Dusty air passes from a floor robot's floating brush housing to its removable tank through a port of 44 × 16 mm with 3 mm corners, and a flexible joint has to keep it tight at up to 7,000 Pa of suction. In mm from the foot of the rear face of the chassis wall between them, the housing's spigot, 46.4 × 18.4 outside, lies 8.8 to 13.3 ahead; the wall is 2.2 thick, with an opening of 64 × 36 and 13 mm corners; the tank's front stops 1.8 behind, leans back by 0.75 degrees toward the floor, and slides in from the rear. The housing weighs 0.3 kg with its drive, must sink by its own weight, and swings 3 degrees down and 5 up about an axis 99 ahead and 20 below the port's centre; 60,000 joints a year.

The housing's own weight has to work this joint, so it must be very soft: TPE of 20 Shore A, with a single loop 0.7 mm thick and 13.4 mm long from the spigot's end to the rim. Its section is the same all round the port.

The cuff is 0.35 mm under size on each side, so it is stretched over the spigot. The rim fills the wall's opening and stands 4.5 mm out ahead of it, 3 mm thick, where the loop joins it. Both are bonded with cyanoacrylate on primer, because suction would pull such soft edges loose.

Behind the wall the rim flares into a lip. It stands 1.2 mm into the tank's place and leans as the tank does, so the tank presses it evenly as it slides home.

At the spigot the swing amounts to 88 × sin 3° = 4.6 mm down and 7.7 mm up. At full lift the ends of the loop's lower run are 11.6 mm apart across the port and 3.9 mm along it, which asks for √(11.6² + 3.9²) = 12.2 of its 13.4 mm. The upper run is pushed together and crumples, and suction hangs it about 6 mm into the housing's raised port. Its life there, and whether the weight works it all the way down, are to be tested.

A forward fold would not keep its shape under suction. The modulus is about 0.7 MPa, and legs 8.7 mm long and 0.65 mm thick would bow at 7,000 Pa by 0.007 × 8.7⁴ / (32 × 0.7 × 0.65³) = 6.5 mm even with both ends held, so the fold would be sucked shut and bulge toward the port. A shallower fold would not cure it: nothing holds its turns, nor the far end of the flat wall between the spigot and the fold. The loop therefore bulges rearward, as suction pulls it. Suction rounds it to a radius of 3 to 4 mm at rest and sunk, and of 7 mm in the lower run at full lift, where it stretches it most, by 0.007 × 7 / (0.7 × 0.7) = 10%.

The tank's inlet flap hangs by two pegs, 5 mm above the port, whose heads stand 2.2 mm ahead of the tank's front. A loop that joined the rim close to the wall would need 18 mm for full lift, and would run 1.3 mm into them. So the rim carries the loop further forward: it stays 1.3 mm ahead of the heads at rest, and 1.2 mm under full suction with the housing sunk. That suction bends the rim's free edge inward by 1.5 × 0.007 × 4.5⁴ / (0.7 × 3³) = 0.2 mm, and the loop's pull by about 0.4 mm more, which the loop can follow. The test must include full suction, at which the loop reaches about 1 mm into the port at rest, and about 4 mm at the port's foot with the housing sunk.

CAD program (build123d, mm):

```python
"""Bellows. The origin is on the floor under the robot's centre; y runs rearward and z up.
The foot of the chassis wall's rear face is at y = BAY_Y, z = UNDER."""

from functools import cache
from build123d import *

DRAFT = 1
SKIN_DRAFT = 0.75
UNDER = 11
THROAT_Z, PORT = 35, (44, 16)
SPIGOT_WALL, BELLOWS_RIM = 1.2, 10  # how far they stand out round the port
TANK_FRONT = 48.7
TANK_RIM = 59
BAY_Y = 47.2


def outline(*corners):
    """A polygon through (x, y), or (x, y, radius) for a rounded corner."""
    with BuildSketch() as s:
        with BuildLine():
            Polyline([c[:2] for c in corners], close=True)
        make_face()
        for x, y, r in (c for c in corners if len(c) > 2 and c[2]):
            fillet(s.vertices().sort_by_distance((x, y, 0))[0], r)
    return s.sketch


def rect(x0, x1, y0, y1, r=0):
    with BuildSketch() as s:
        with Locations(((x0 + x1) / 2, (y0 + y1) / 2)):
            RectangleRounded(abs(x1 - x0), abs(y1 - y0), r) if r else Rectangle(abs(x1 - x0), abs(y1 - y0))
    return s.sketch


def prism(sketch, z0, z1, taper=DRAFT, on=Plane.XY):
    """The sketch, laid at z0 and extruded to z1; it narrows toward z1 by the taper."""
    way = 1 if z1 > z0 else -1
    solid = Solid.extrude(sketch.face().moved(Pos(0, 0, z0)), (0, 0, z1 - z0))
    if taper:
        walls = [f for f in solid.faces() if abs(f.normal_at().Z) < 0.5]
        solid = solid.draft(walls, Plane((0, 0, z0), z_dir=(0, 0, way)), taper)
    return solid.moved(Location(on))


def cut(*tools):
    add(list(tools), mode=Mode.SUBTRACT)


def window(width, height, u, v, r=0):
    return rect(u - width / 2, u + width / 2, v - height / 2, v + height / 2, r)


def bellows_plan(grow=0):
    return window(PORT[0] + 2 * grow, PORT[1] + 2 * grow, 0, THROAT_Z, 3 + grow)


SPIGOT_Y = (33.9, 38.4)
BELLOWS_LIP, BELLOWS_PRESS = TANK_FRONT + 2, 1.2  # the lip gives more than twice what the tank's place may stray
BELLOWS_WALL, BELLOWS_LOOP_Y = 0.7, (40.5, 45.3)  # the brush module's own weight works the loop; it stays ahead of the flap's pegs, which reach y = 46.6


@cache
def make_bellows():
    """A thin boot of TPE, 20 Shore A. Its cuff is stretched over the housing's spigot, its loop lets the housing float, its rim sits in the chassis, and its lip seals on the tank.
    Cuff and rim are bonded with cyanoacrylate on primer."""
    cuff, rim, (start, end), (front, back), wall = SPIGOT_WALL - 0.35, BELLOWS_RIM - 0.03, SPIGOT_Y, BELLOWS_LOOP_Y, BELLOWS_WALL
    near, leg, bend = 0.3, rim - 4, 2.3  # the loop leans in to the port's edge; its outer leg, clear of the thick rim, and the radius of its turns
    outside = [(2.2, start + 0.1), (2.2, end + 0.6), (near + 1.2 * wall, back - wall, bend - wall), (leg - wall, back - wall, bend - wall), (leg - wall, front), (rim, front), (rim, BAY_Y), (rim + 2, BELLOWS_LIP)]  # outward from the port, and y
    inside = [(rim + 0.7, BELLOWS_LIP), (rim - 1.2, BAY_Y), (rim - 3, BAY_Y - 1.8), (rim - 3, front + 1), (leg, front + 1), (leg, back, bend), (near, back, bend), (2.2 - wall, end + 0.6)]
    section = outline((cuff, start + 0.1), *outside, *inside, (cuff, end))
    with BuildPart() as p:
        sweep(section.face().moved(Pos(PORT[0] / 2, 0, THROAT_Z)), path=(Plane.XZ * bellows_plan()).wire())
        cut(prism(rect(-50, 50, TANK_FRONT + BELLOWS_PRESS, 60), TANK_RIM, UNDER, SKIN_DRAFT))  # the lip follows the tank's draft
    return p.part


result = make_bellows()
```
